A hand lever locks each folding arm of our drone through a toggle. I need the cross piece that joins the lever to its link.

The aluminium lever is 18 mm wide, with a 12.4 mm channel down its middle, so two cheeks of 2.8 mm remain. Both have an 8 mm bore on a common axis, which is your datum. The link is an M4 threaded rod that crosses this axis at right angles in the middle of the channel. Its length is set with two M4 nuts, 7 mm across flats, one on each side of your part, and they need a flat seat.

As the toggle passes centre the link pushes with up to 3 kN. The piece turns about 90 degrees in the lever each time the arm is folded, by hand and perhaps with grit in it. It may not stick out of the lever's sides. Outdoors; 400 a year.

The link pushes in the middle while the cheeks hold the ends, so this is a short beam with a hole at its worst place. With 3 kN spread over the nut's 7 mm, and the lengths that bear in the two cheeks centred 14 mm apart, the bending moment is about 7.9 N m. The drilled section has some 14 mm³, which gives about 560 MPa. That rules out plain stainless bar and calls for 42CrMo4, quenched and tempered to about 900 MPa at yield.

It measures 7.96 mm once plated, 0.04 mm under the bore, so it turns freely without rattle. With 0.01 mm of nickel all round, that means turning it to 7.94 mm, as the model has it. The chamfered ends go in easily. A length of 18 mm, the lever's own width, would leave nothing for tolerance or sideways play. Only the link holds the piece sideways. The lever can shift 0.2 mm either way on its hinge, the arm 0.1 mm on its own and the link's eye 0.1 mm in its slot, and the link's tilt adds about 0.2 mm, so an end would stick out by some 0.6 mm. I therefore make it 16.5 mm long: each end lies 0.75 mm inside the lever, and some 1.5 mm of full diameter still bears in each cheek. At 3 kN that is about 125 MPa, or 200 MPa on one cheek with the piece pushed fully aside, and the lever's 7075-T6 yields at about 500 MPa.

Two flats, 6.5 mm apart and 10 mm long, seat the nuts, whose corners span about 8 mm. I keep them shallow, since every tenth comes off the beam's depth. The link's hole is 4.1 mm, square to the flats. Nickel plating keeps rust out of the joint.

The model, in CadQuery:

```python
"""Latch barrel. The link passes through it, and a nut bears on each flat. Quenched and tempered bar."""

import cadquery as cq

LEAD_IN = 0.5
PIN_PLAY = 0.04
PLATING = 0.01  # nickel all round; the model is the piece before it
LEVER_W = 18
BARREL_INSET = 0.75  # each end lies so far inside the lever, as the link can push the piece 0.6 aside
BARREL_D = 8
BARREL_FLATS = 6.5
BARREL_FLAT_L = 10
LINK_HOLE = 4.1

radius, end = (BARREL_D - PIN_PLAY) / 2 - PLATING, LEVER_W / 2 - BARREL_INSET

barrel = cq.Workplane("XY").cylinder(2 * end, radius).faces("|Z").edges().chamfer(LEAD_IN)

flats = (
    cq.Workplane("XY")
    .pushPoints([(side * (BARREL_FLATS + BARREL_D) / 2, 0) for side in (1, -1)])
    .box(BARREL_D, BARREL_D, BARREL_FLAT_L)
)
link_hole = cq.Workplane("YZ").circle(LINK_HOLE / 2).extrude(BARREL_D, both=True)

result = barrel.cut(flats).cut(link_hole)
```
